The frame and lever of a pipe wrench; 50,000 a year, for wet sites. x runs back along the handle, y toward the mouth, z from the mid-plane, in mm.

A flat shank, 32 by 19, slides along y -42 and rocks about x 70, 2.5° forward and 3° back. Its nut, 44 diameter by 27, tilts with it at x 85 and pushes forward with 22 kN, 160 kN at proof.

The heel jaw's seat starts at (10, -20.5), leaning back 12°; its lug, 12.5 thick and 14.5 deep, spans 12 to 41 along it and is driven inward. A 5 mm pin crosses it 28 along, 6.5 deep.

A 1.5 by 16 spring guide lines the shank's +y edge from x 8 to 70, its strap the -z side from 32 to 57, and its pad the -y edge from 32 to 44, with a lip in front to x 28. A tongue 7 wide slants out of the guide from x 60 forward to 22, 4 mm toward +y, and leans on the handle; an 11 by 11 coil spring under the pad pushes the guide to +y at x 38.

The hand pulls 1,000 N at x 420. It hangs on 8 mm hooks.

The long passage for shank and springs decides the process: ductile iron, sand cast round a core, with the mould parted on the mid-plane and 3° of draft on the beam. Powder coat keeps the rain off.

The passage is 20.2 mm wide, which leaves the cored sides 0.6 mm of play each. Its walls slope, so they stop the rocking at both ends. The nut's gap is 28.5 mm wide with faces crowned to R500, on which the nut can tilt, and R5 corners. The housing's rim stands about 2 mm proud of the nut, so the nut does not carry the wrench on a bench.

The heel seat and slot are milled. The slot's floor, 12 mm along the seat, takes the lug's push and spares the pin.

Behind the ears the I-beam sees 1,000 × 285 / 5,600 = 51 MPa, and it tapers as the moment falls. At proof the pull is 1,000 × 160 / 22 = 7,270 N and the stress there 370 MPa, so the iron must be a pearlitic grade, 100-70-03, with a yield of 480 MPa; 65-45-12, with 310 MPa, would bend. A 26 × 10.5 mm slot in the tail takes the hook.

The part in CadQuery (millimetres):

```python
"""Handle."""

from math import copysign, cos, radians, sin, tan
import cadquery as cq

LENGTH, CAST_DRAFT, BAND_DRAFT, EDGE_R = 498, 3, 1.5, 4.5
HEAD_T, TAIL_T, WEB_T, WEB_TAIL_T, BAND_T = 36, 24, 17.5, 10, 39  # thicknesses
TAIL_X, TAIL_HALF = LENGTH - 17.5, 16.5
WAIST_X, WAIST_HALF, WAIST_R = 420, 11.8, 350
EAR_X, EAR_END, GAP_ROOF, GAP_R, RIM_BLEND_R = 98, 132, -22, 5, 4
BEAM = [  # x, y, corner radius
    (TAIL_X, TAIL_HALF, 0), (WAIST_X, WAIST_HALF, WAIST_R), (55, 18.5, 200), (14.5, 21.5, 0), (5.5, GAP_ROOF, 0),
    (EAR_X, GAP_ROOF, GAP_R + 1), (EAR_X + 1, -49.5, 5.5), (EAR_END, -18.5, 28), (WAIST_X, -WAIST_HALF, WAIST_R), (TAIL_X, -TAIL_HALF, 0)]
RECESS_X, RECESS_RAMP, RECESS_TAPER_X = 48, 12, 150
RECESS_HALF, RECESS_WAIST, RECESS_LEAN, RECESS_R = 10, 5.5, 2, 1.8
HANG_X, HANG_L, HANG_W = 472, 26, 10.5
BAND = [(19, 14.5, 1), (12.8, -21, 25), (15.5, -44, 60), (20.5, -62, 8), (33.5, -64, 1), (27.5, -24, 25), (33.5, 13, 1)]
HOUSING = [  # y, front x, rear x, half thickness at the band and at the rim
    (-11.5, 17, 99, 16.4, 15), (-15, 9, 95, 17.5, 17.2), (-19, 5, 88, 18.1, 19.2), (-25, 4, 77.5, 18.1, 21.6),
    (-33, 4.5, 73.2, 18.1, 23.4), (-43, 6, 73, 18.1, 24), (-53, 8, 73, 18.1, 23.7), (-61, 11, 72, 18, 21.8),
    (-67.5, 15, 67.5, 16.4, 18.2), (-72, 20.5, 61.5, 13.8, 14.6), (-75, 27, 55, 10.4, 10.8), (-77.5, 35, 47, 3.5, 3.5)]
HOUSING_SECTION = [  # shares of the length, of the height and of the flare
    (0.005, 0.4, 0), (0.015, 0.8, 0), (0.1, 1, 0), (0.25, 1, 0), (0.42, 1, 0.05), (0.62, 1, 0.45), (0.8, 1, 1), (0.9, 1, 1.1), (0.98, 0.92, 1), (0.99, 0.45, 1)]
AXIS_Y = -42
SHANK_T = 19
THREAD_D = 32
PIVOT_X, BITE, RELEASE = 70, 2.5, 3  # the hook rocks in the passage's throat: degrees forward and back
NUT_X = 85
NUT_W = 27
HEEL_TEETH = 12
TOOTH_PITCH = 3.5
HEEL_ANGLE = 12
HEEL_L = HEEL_TEETH * TOOTH_PITCH
SEAT_R = 0.5
SEAT = (10, -20.5, 0)
PIN_AT = (6.5, 28)
PIN_HOLE = 5.1
PIN_HEAD = 6
LUG_Y = 12
LUG_T = 12.5
SLOT_W, SLOT_X, SLOT_CHAMFER = LUG_T + 0.1, 9.5, 0.7
STRIP_T = 1.5
BEND_R = 2.25
GUIDE_W = 16
GUIDE_Y = THREAD_D / 2 + 0.2
GUIDE_TOP = GUIDE_Y + STRIP_T
TONGUE_X = 60
TONGUE_L = 38
TONGUE_W = 7
TONGUE_RISE = 6
TONGUE_TIP, TONGUE_LIFT = TONGUE_X - TONGUE_L * cos(radians(TONGUE_RISE)), TONGUE_L * sin(radians(TONGUE_RISE))
COIL_X = 38
COIL_D = 11
COIL_L = 11
COIL_SEAT = GUIDE_TOP + COIL_L
PAD_W = 12
STRAP_X, STRAP_END, STRAP_Z = COIL_X - PAD_W / 2, TONGUE_X - 3, GUIDE_W / 2 + BEND_R
PASSAGE_W, THROAT_PLAY, KNEE_X, CHANNEL_END = SHANK_T + 1.2, 0.1, 58, 22
MOUTH_X, MOUTH_TOP, MOUTH_BOTTOM = 11.5, 24, -20
GAP_W, GAP_D, GAP_CROWN = NUT_W + 1.5, 50, 500
POCKET_D, STRAP_RECESS, STRAP_PLAY, PAD_RECESS, PAD_RECESS_L = COIL_D + 1.5, STRAP_Z + STRIP_T + 0.5, 1.5, 22.2, 20
CORE_DRAFT, CORE_R, CORE_PRINT = 0.5, 1.5, 20


def rounding(before, corner, after):
    """Start, middle and end of the arc that rounds a corner (x, y, radius)."""
    at, radius = cq.Vector(*corner[:2]), corner[2]
    back = (cq.Vector(*before[:2]) - at).normalized()
    ahead = (cq.Vector(*after[:2]) - at).normalized()
    half = back.getAngle(ahead) / 2
    reach = radius / tan(half)
    return at + back * reach, at + (back + ahead).normalized() * (radius / sin(half) - radius), at + ahead * reach


def trace(sketch, corners):
    """Draw on round the inner corners of a polyline."""
    for before, corner, after in zip(corners, corners[1:], corners[2:]):
        start, middle, end = rounding(before, corner, after)
        sketch = sketch.lineTo(start.x, start.y)
        if corner[2]:
            sketch = sketch.threePointArc(middle, end)
    return sketch


def outline(corners, round_end=False):
    """A closed wire through corners (x, y, radius), anticlockwise; round_end closes it with a tangent arc."""
    first, last = corners[0], corners[-1]
    if round_end:
        sketch = trace(cq.Workplane().moveTo(*first[:2]), corners).lineTo(*last[:2])
        return sketch.tangentArcPoint(first[:2], relative=False).close()
    start = rounding(last, first, corners[1])[-1]
    return trace(cq.Workplane().moveTo(start.x, start.y), [*corners, first, corners[1]]).close()


def shrunk(corners, depth, round_end=False):
    """The corners of an outline whose sides all move inward by depth."""
    points = [cq.Vector(x, y) for x, y, _ in corners]
    leaving = [(end - start).normalized() for start, end in zip(points, points[1:] + points[:1])]
    arriving = leaving[-1:] + leaving[:-1]
    if round_end:
        arriving[0], leaving[-1] = leaving[0], arriving[-1]
    moved = []
    for (x, y, radius), a, b in zip(corners, arriving, leaving):
        shift = (a + b) * (depth / (1 + a.dot(b)))
        turn = a.x * b.y - a.y * b.x
        moved.append((x - shift.y, y + shift.x, radius - copysign(depth, turn) if radius else 0))
    return moved


def tapered(corners, height, angle, round_end=False):
    """A slab on the parting plane, narrowing upward."""
    top = outline(shrunk(corners, height * tan(radians(angle)), round_end), round_end).val()
    top = top.moved(cq.Location(cq.Vector(0, 0, height)))
    return cq.Workplane(obj=cq.Solid.makeLoft([outline(corners, round_end).val(), top], True))


def drafted(corners, thickness, angle):
    """A slab about the parting plane, drafted both ways."""
    return tapered(corners, thickness / 2, angle).mirror("XY", union=True)


def arch(start, end, poles):
    """A section from start to end, mirrored in the parting plane; poles are (distance along, height)."""
    start, end = cq.Vector(*start), cq.Vector(*end)
    along, spans = (end - start).normalized(), len(poles) - 1
    poles = [start, *(start + along * s + cq.Vector(0, 0, z) for s, z in poles), end]
    knots = [0] * 3 + list(range(spans + 1)) + [spans] * 3
    # points of the cubic B-spline at its knots
    points = []
    for i in range(spans + 1):
        k0, k1, u, k3, k4 = knots[i + 1:i + 6]
        near = poles[i] + (poles[i + 1] - poles[i]) * ((u - k0) / (k3 - k0))
        far = poles[i + 1] + (poles[i + 2] - poles[i + 1]) * ((u - k1) / (k4 - k1))
        points.append(near + (far - near) * ((u - k1) / (k3 - k1)))
    rise, fall = (poles[1] - poles[0]) * 3, (poles[-1] - poles[-2]) * 3
    parameters = [float(i) for i in range(spans + 1)]
    upper = cq.Edge.makeSpline(points, tangents=[rise, fall], parameters=parameters, scale=False)
    lower = cq.Edge.makeSpline(
        [cq.Vector(p.x, p.y, -p.z) for p in reversed(points)],
        tangents=[cq.Vector(-fall.x, -fall.y, fall.z), cq.Vector(-rise.x, -rise.y, rise.z)],
        parameters=parameters, scale=False)
    return cq.Wire.assembleEdges([upper, lower])


def housing_section(y, front, rear, band, rim):
    return arch((front, y), (rear, y), [(s * (rear - front), h * (band + flare * (rim - band))) for s, h, flare in HOUSING_SECTION])


def recess_outline(front, inset):
    """The sunken web: round ends, narrowest at the waist."""
    half, waist = RECESS_HALF - inset, RECESS_WAIST - inset
    upper = [(TAIL_X, half, 0), (WAIST_X, waist, WAIST_R), (RECESS_TAPER_X, half, WAIST_R), (front, half, 0)]
    lower = [(x, -y, r) for x, y, r in reversed(upper)]
    sketch = trace(cq.Workplane().moveTo(TAIL_X, half), upper).lineTo(front, half)
    sketch = sketch.tangentArcPoint((front, -half), relative=False)
    sketch = trace(sketch, lower).lineTo(TAIL_X, -half)
    return sketch.tangentArcPoint((TAIL_X, half), relative=False).close().val()


def heel_wall(x):
    """The guide rocks on this wall at the throat, and stops on it at the mouth."""
    stop = GUIDE_TOP / cos(radians(BITE)) + (PIVOT_X - x) * tan(radians(BITE)) + GUIDE_W / 2 * tan(radians(CORE_DRAFT))
    return stop + THROAT_PLAY * (x - MOUTH_X) / (PIVOT_X - MOUTH_X)


def outer_wall(x):
    """The thread's crests lie along this wall at the end of the release; behind the knee it leaves them play."""
    return -THREAD_D / 2 - (PIVOT_X - min(x, KNEE_X)) * tan(radians(RELEASE)) - 0.03


def milled(floor):
    """What an end mill with rounded corners takes out above a floor on z = 0."""
    return floor.extrude(HEEL_L).faces("<Z").edges().fillet(SEAT_R)


def seated(tool):
    """A cutter, moved from the origin to the seat."""
    return tool.rotate((0, 0, 0), (0, 0, 1), -HEEL_ANGLE).translate(SEAT)


def handle_blank():
    """The outside of the casting."""
    # tapering beam with its ears and swollen tail
    above = (
        cq.Workplane("XZ")
        .polyline([(0, HEAD_T / 2), (2 * LENGTH, TAIL_T - HEAD_T / 2), (2 * LENGTH, BAND_T), (0, BAND_T)])
        .close()
        .extrude(LENGTH, both=True)
    )
    blank = tapered(BEAM, BAND_T / 2, CAST_DRAFT, round_end=True).cut(above, clean=False)
    blank = blank.faces(">Z").edges().fillet(EDGE_R)
    # sunken web, thinner toward the tail
    web_plane = cq.Plane(
        origin=(0, 0, WEB_T / 2),
        xDir=(LENGTH, 0, (WEB_TAIL_T - WEB_T) / 2),
        normal=((WEB_T - WEB_TAIL_T) / 2, 0, LENGTH))
    floor = recess_outline(RECESS_X + RECESS_RAMP, RECESS_LEAN).moved(cq.Location(web_plane))
    brim = recess_outline(RECESS_X, 0).moved(cq.Location(cq.Vector(0, 0, HEAD_T / 2)))
    blank = blank.cut(cq.Workplane(obj=cq.Solid.makeLoft([floor, brim], True)))
    level = [f for f in blank.faces("%PLANE").vals() if f.normalAt().z > 0.99]
    web, side = sorted(level, key=lambda f: f.Center().z)
    blank = blank.newObject(side.innerWires()[0].Edges() + web.Edges()).fillet(RECESS_R)
    # hanging slot
    spread = 2 * WEB_T * tan(radians(CAST_DRAFT))
    hang = (
        cq.Workplane(origin=(HANG_X, 0, 0))
        .slot2D(HANG_L, HANG_W)
        .workplane(offset=WEB_T)
        .slot2D(HANG_L + spread, HANG_W + spread)
        .loft(ruled=True)
    )
    blank = blank.cut(hang).mirror("XY", union=True)
    # housing, flaring to the rim that keeps the nut off the bench and sweeps round the gap's corner into the beam
    housing = cq.Solid.makeLoft([housing_section(*row) for row in HOUSING])
    blank = blank.union(cq.Workplane(obj=housing))
    # flat bands
    blank = blank.union(drafted(BAND, BAND_T, BAND_DRAFT))
    # blend where the rim runs out into the beam, which is in tension there
    below = cq.Workplane().box(3 * LENGTH, LENGTH, LENGTH, centered=(True, True, False)).translate((0, 0, -LENGTH))
    blank = blank.cut(below)
    corner = cq.Vertex.makeVertex(NUT_X, GAP_ROOF, HEAD_T / 2)
    rim = min(blank.edges().vals(), key=lambda e: e.distance(corner))
    return blank.newObject([rim]).fillet(RIM_BLEND_R).mirror("XY", union=True)


def passage():
    """The cored room for shank, nut and springs."""
    front, rear, shoulder, relief_y = -CORE_PRINT, EAR_END + 4, TONGUE_TIP - STRAP_PLAY, GUIDE_TOP + TONGUE_LIFT
    # passage, and the channel between the ears
    room = drafted([(front, MOUTH_BOTTOM, 0), (COIL_X, MOUTH_BOTTOM, 0), (COIL_X + 3, outer_wall(COIL_X + 3), 0), (KNEE_X, outer_wall(KNEE_X), 20),
                    (rear, outer_wall(rear), 0), (rear, CHANNEL_END, 0), (PIVOT_X + 3, heel_wall(PIVOT_X + 3), 20),
                    (MOUTH_X, heel_wall(MOUTH_X), 1), (MOUTH_X - 1.5, MOUTH_TOP, 0), (front, MOUTH_TOP, 0)], PASSAGE_W, CORE_DRAFT)
    room = room.edges("<Z or >Z").fillet(CORE_R)
    # gap for the nut: its faces are crowned, so that the nut rolls on them as the hook rocks, and its corners are well rounded
    height = GAP_D / 2 + 1
    flared = GAP_CROWN + height * tan(radians(CORE_DRAFT))
    crown = (
        cq.Workplane("XZ", origin=(GAP_W / 2 + GAP_CROWN, 0, 0))
        .polyline([(0, -height), (flared, -height), (GAP_CROWN, 0), (flared, height), (0, height)])
        .close()
        .revolve(360, (0, 0), (0, 1))
    )
    gap = (
        cq.Workplane()
        .cylinder(2 * GAP_W, GAP_D / 2)
        .rotate((0, 0, 0), (0, 1, 0), 90)
        .cut(crown)
        .cut(crown.mirror("YZ"))
        .edges("%BSPLINE")
        .fillet(GAP_R)
        .translate((NUT_X, 0, 0))
    )
    room = room.union(gap)
    # relief for the tongue, with a shoulder in front of its tip; it runs out ahead of the throat, where the guide lies on solid iron
    relief = outline([(shoulder, GUIDE_Y, 0), (TONGUE_X + 4, GUIDE_Y, 0), (TONGUE_X - 8, relief_y, 5), (shoulder, relief_y, 1)])
    room = room.union(relief.extrude(TONGUE_W / 2 + 1, both=True))
    # recess for the strap
    strap = (
        cq.Workplane("YZ", origin=(STRAP_X - STRAP_PLAY, 0, 0))
        .center(0, -STRAP_RECESS + BEND_R + 0.5)
        .slot2D(2 * (GUIDE_TOP + 2.5), 2 * BEND_R + 1)
        .extrude(STRAP_END - STRAP_X + 2 * STRAP_PLAY)
    )
    room = room.union(strap)
    # recess for the pad and its lip
    pad = (
        cq.Workplane()
        .box(PAD_RECESS_L, PAD_RECESS, GUIDE_W + 2)
        .edges("|X")
        .fillet(CORE_R)
        .translate((STRAP_X + PAD_W + STRAP_PLAY - PAD_RECESS_L / 2, -PAD_RECESS / 2, 0))
    )
    room = room.union(pad)
    # pocket for the coil spring
    pocket = (
        cq.Workplane("XZ")
        .center(COIL_X, 0)
        .circle(POCKET_D / 2)
        .extrude(COIL_SEAT)
        .faces("<Y")
        .edges()
        .fillet((POCKET_D - COIL_D) / 2)
    )
    return room.union(pocket).translate((0, AXIS_Y, 0))


handle = handle_blank().cut(passage())
# seat, which takes the heel jaw's thrust
seat = outline([(0, -SEAT_R, SEAT_R), (0, 2 * HEEL_L, 0), (-HEEL_L, 2 * HEEL_L, 0), (-HEEL_L, -SEAT_R, 0)])
handle = handle.cut(seated(seat.extrude(2 * BAND_T).translate((0, 0, -BAND_T))))
# slot with a chamfered mouth; its floor takes the heel jaw's drag past the pin
wall = [(SLOT_X, SLOT_W / 2, 0), (SLOT_CHAMFER, SLOT_W / 2, 0), (SLOT_CHAMFER - SLOT_W / 2, SLOT_W, 0)]
slot = outline(wall + [(x, -z, r) for x, z, r in reversed(wall)], round_end=True)
handle = handle.cut(seated(milled(slot).rotate((0, 0, 0), (1, 0, 0), -90).translate((0, LUG_Y, 0))))
# pin hole, countersunk on both sides
pin = (
    cq.Workplane("XZ")
    .polyline([(0, 0), (PIN_HOLE / 2, 0), (PIN_HOLE / 2, BAND_T / 2 - (PIN_HEAD - PIN_HOLE) / 2),
               (PIN_HEAD / 2, BAND_T / 2), (PIN_HEAD / 2, BAND_T), (0, BAND_T)])
    .close()
    .revolve(360, (0, 0), (0, 1))
    .mirror("XY", union=True)
    .translate((*PIN_AT, 0))
)
handle = handle.cut(seated(pin))

result = handle
```
